Design one post for both rear corners of a welded test cabinet, 600 mm wide. It stands 1,718 mm tall between floor sheet and roof. Measure inward from the cabinet's side, forward from its rear face and up from the floor sheet.

- Rear door: 538 wide, 24 deep, flush with the rear face. Three hinge leaves, each with a 10 mm flat, are welded to one post at 360, 920 and 1,480.
- Door lock: its cam catches behind the left post at 1,030, with its face 26 forward and its tip 38 in.
- Side panel: begins 62 forward.
- Beams, 58 high, welded to the post at floor and roof: cross beams butt between the posts, 28 in, and end 24 forward; side beams lie 2 in and start 16 forward.
- Four depth members, 50 high: inner faces 52 in, ends 26 forward, centred at 170, 526, 1,192 and 1,548.
- Four lacing bars butt between the posts, 52 in.
- Cable entry plate: seat 24 forward, M5 screws 41 in, at 86 and 162.
- M12 door sensor, left post only: 43 in, at 1,459.

On an uneven floor two opposite corners may carry all 380 kg, so allow 190 kg on a post. Indoor use; 240 a year.

The post has to frame the door, carry its hinges and join the beams, so it is one strip of 2 mm steel sheet, punched, folded, welded in and coated with the frame.

- **Section:** a 60 mm leg ends 2 mm short of the side panel. A 28 mm nose leaves the door (600 - 2 x 28 - 538) / 2 = 3 mm of gap at each side. Between its bends the nose keeps the 10 mm flat that the hinge leaves need. A 24 mm step then leads to a flange that ends 52 in, level with the depth members, which butt on its back.
- **Strength:** through the sensor hole about 227 mm² remain, so 190 x 9.81 / 227 = 8 N/mm².
- **Threads:** the M5 threads are in drawn collars, 4 mm long in all, where plain sheet would give 2.
- **One part for two corners:** collars and the 12.2 mm sensor hole are repeated at the other end. Turned over, the post fits the opposite side.

CAD program (OpenSCAD, mm):

```openscad
// Rear post. Drilled alike at both ends, so that it serves on either side
// x runs inward and y forward; z = 0 is at mid-height, 859 above the floor sheet

$fn = 96;

FRAME_T = 2;
COLLAR_H = 2;
COLLAR_D = 5;
WIDTH = 600;
BASE_Z = 100;
TOP_Z = 1822;
FLOOR_Z = BASE_Z + FRAME_T;
ROOF_Z = TOP_Z - FRAME_T;
MID_Z = (BASE_Z + TOP_Z) / 2;
POST_NOSE = 28;
POST_STEP = 24;
POST_W = 52;
POST_D = 60;
POST_R = 14;
SENSOR_X = -257;
SENSOR_Z = 600;
SENSOR_HOLE = 12.2;
ENTRY_Z = 226;
ENTRY_SCREW = [259, 38];
eps = 0.01;

function xy(c) = [c[0], c[1]];
function unit(v) = v / norm(v);

// Points of an arc that rounds the square corner p between its neighbours
function arc(before, p, after, r) =
    let (a = unit(before - p), b = unit(after - p), n = $fn / 4)
    [for (i = [0 : n]) p + r * (a * (1 - sin(90 * i / n)) + b * (1 - cos(90 * i / n)))];

// A polygon of [u, v] corners; [u, v, radius] rounds one.
module outline(corners) {
    n = len(corners);
    polygon([
        for (i = [0 : n - 1])
            let (c = corners[i])
            each len(c) > 2
                ? arc(xy(corners[(i + n - 1) % n]), xy(c), xy(corners[(i + 1) % n]), c[2])
                : [c]
    ]);
}

// A cylinder along y
module disc(d, x, z, start, end) {
    translate([x, start, z])
        rotate([-90, 0, 0])
            cylinder(d = d, h = end - start);
}

module entry_screws() {
    for (end = [-1, 1], side = [-1, 1])
        translate([WIDTH / 2 - ENTRY_SCREW[0], 0, end * (MID_Z - ENTRY_Z) + side * ENTRY_SCREW[1]])
            children();
}

module front_post() {
    t = FRAME_T;
    translate([0, 0, FLOOR_Z - MID_Z])
        linear_extrude(height = ROOF_Z - FLOOR_Z)
            outline([
                [0, POST_D],
                [0, 0, POST_R],
                [POST_NOSE, 0, 2 * t],
                [POST_NOSE, POST_STEP, t],
                [POST_W, POST_STEP],
                [POST_W, POST_STEP + t],
                [POST_NOSE - t, POST_STEP + t, 2 * t],
                [POST_NOSE - t, t, t],
                [t, t, POST_R - t],
                [t, POST_D]
            ]);
}

difference() {
    union() {
        front_post();
        // Collars that are drawn out of the sheet's back
        entry_screws()
            disc(COLLAR_D + FRAME_T, 0, 0, POST_STEP + FRAME_T / 2, POST_STEP + FRAME_T + COLLAR_H);
    }
    // Threads in the collars
    entry_screws()
        disc(COLLAR_D, 0, 0, POST_STEP - eps, POST_STEP + FRAME_T + COLLAR_H + eps);
    for (end = [-1, 1])
        disc(SENSOR_HOLE, WIDTH / 2 + SENSOR_X, end * SENSOR_Z, POST_STEP - eps, POST_STEP + FRAME_T + eps);
}
```
